A servo turns the head of a snake robot by a link fastened under its roof. The roof must stay on when the head is opened at the front. Datum: neck axis = z, forward = x, centre line = y 0; mm.

- Link: 12 wide, against the roof's underside, with M3 nuts at x = 42 and 52. Behind x = 35.5 it rises through the roof's plane.
- Torque through it: 1.1 N m.
- Posts below: M3 at (36, ±15.5) and (54, ±27.5).
- Side walls: outer faces at y = ±34, each with an upright tab 10 long and 1 thick at x = 54, to be braced.
- A removable lid continues the surface from x = 68. Its rear edge tucks under the roof from x = 61, which holds it down, and it slides out forward.
- A small hood, on M2.5 screws at x = 45 and 55, y = ±17.5, covers |y| < 13 from x = 40 to 64.
- About 1 W of heat must escape from inside.
- The neck sweeps a 31.4 radius.
- 20 a year.

A flat plate is enough, laser-cut from 1 mm 5052. Stall torque on two screws 10 mm apart is 1.1 / 0.010 = 110 N each. That presses 110 / (3 × 1) = 37 MPa on the edge of a hole, far below yield, so the plate needs no thickening.

The rear edge has a notch 12.4 mm wide that reaches to x = 36. The link rises through it with 0.5 mm to spare, and 0.2 mm on each side keeps it from turning on its screws.

Notches 10.6 mm long in both side edges take the wall tabs and brace the walls. The front edge is at x = 68, where the lid takes over, so the lid comes off without disturbing the link.

Two 15 × 4 mm vents lie at y = ±9, under the hood. Four press-in nuts hold the hood, as it goes on last, when the lid is shut and the inside can't be reached.

The part in build123d (millimetres):

```python
"""Head roof. z = 0 is the body's centre line; the roof's underside lies at z = 25.5."""

from build123d import *

PITCH = 68  # from axis to axis
SHEET = 1.5  # sheet of the servo modules behind the head
COVER_SHEET = 1  # head and tail
SEAM = 0.3  # between sheet edges that meet
CORNER = 1.5  # on free corners
M3_HOLE = 3.2
CLINCH_HOLE = 4.2  # for self-clinching nuts and standoffs
HALF = 27  # centre line to the outside of those modules' frames
INSIDE = HALF - SHEET
FRAME_REAR = -36
LINK_NOTCH = (4, 12.4)  # clocks the drive link
WALL_HOLES = (-26, -16)
LINK_WIDTH = 12
LINK_HOLES = tuple(PITCH + x for x in WALL_HOLES)
HEAD_REAR = PITCH + FRAME_REAR
HEAD_HALF, HEAD_SHOULDER, HEAD_CREASE = 34, 46, 68
HEAD_CHEEK = 17.5
HEAD_TIP = (HEAD_SHOULDER - HEAD_CHEEK, HEAD_HALF - HEAD_CHEEK)
WALL_TAB, WALL_TAB_AT = 10, 54  # props each side wall in a notch of the roof
HEAD_POSTS = [(x, s * y) for x, y in ((36, 15.5), (54, 27.5)) for s in (-1, 1)]
HOOD_HOLES = [(x, s * 17.5) for x in (45, 55) for s in (-1, 1)]
VENT, VENT_AT = (15, 4), (50, 9)  # under the hood


def both_sides(points):
    """A whole outline, anticlockwise, from its half at +y listed from front to rear."""
    return points + [(x, -y) for x, y in reversed(points)]


t, notch = COVER_SHEET, LINK_NOTCH[1] / 2
with BuildPart() as roof:
    with BuildSketch(Plane.XY.offset(INSIDE)) as outline:  # it carries the first drive link, and stays on when the lid is off; its seam lies in the crease
        Polygon(*both_sides([(HEAD_CREASE, HEAD_HALF), (HEAD_SHOULDER, HEAD_HALF), HEAD_TIP, (HEAD_REAR, notch), (HEAD_REAR + LINK_NOTCH[0], notch)]), align=None)
        fillet(outline.vertices().filter_by(lambda v: abs(v.Y) > LINK_WIDTH), CORNER)
        with Locations(*HEAD_POSTS, *[(x, 0) for x in LINK_HOLES]):
            Circle(M3_HOLE / 2, mode=Mode.SUBTRACT)
        with Locations(*HOOD_HOLES):
            Circle(CLINCH_HOLE / 2, mode=Mode.SUBTRACT)
        with Locations(*[(VENT_AT[0], s * VENT_AT[1]) for s in (-1, 1)]):
            SlotOverall(*VENT, mode=Mode.SUBTRACT)
        with Locations(*[(WALL_TAB_AT, s * HEAD_HALF) for s in (-1, 1)]):
            Rectangle(WALL_TAB + 2 * SEAM, 2 * t, mode=Mode.SUBTRACT)
    extrude(amount=t)

result = roof.part
```
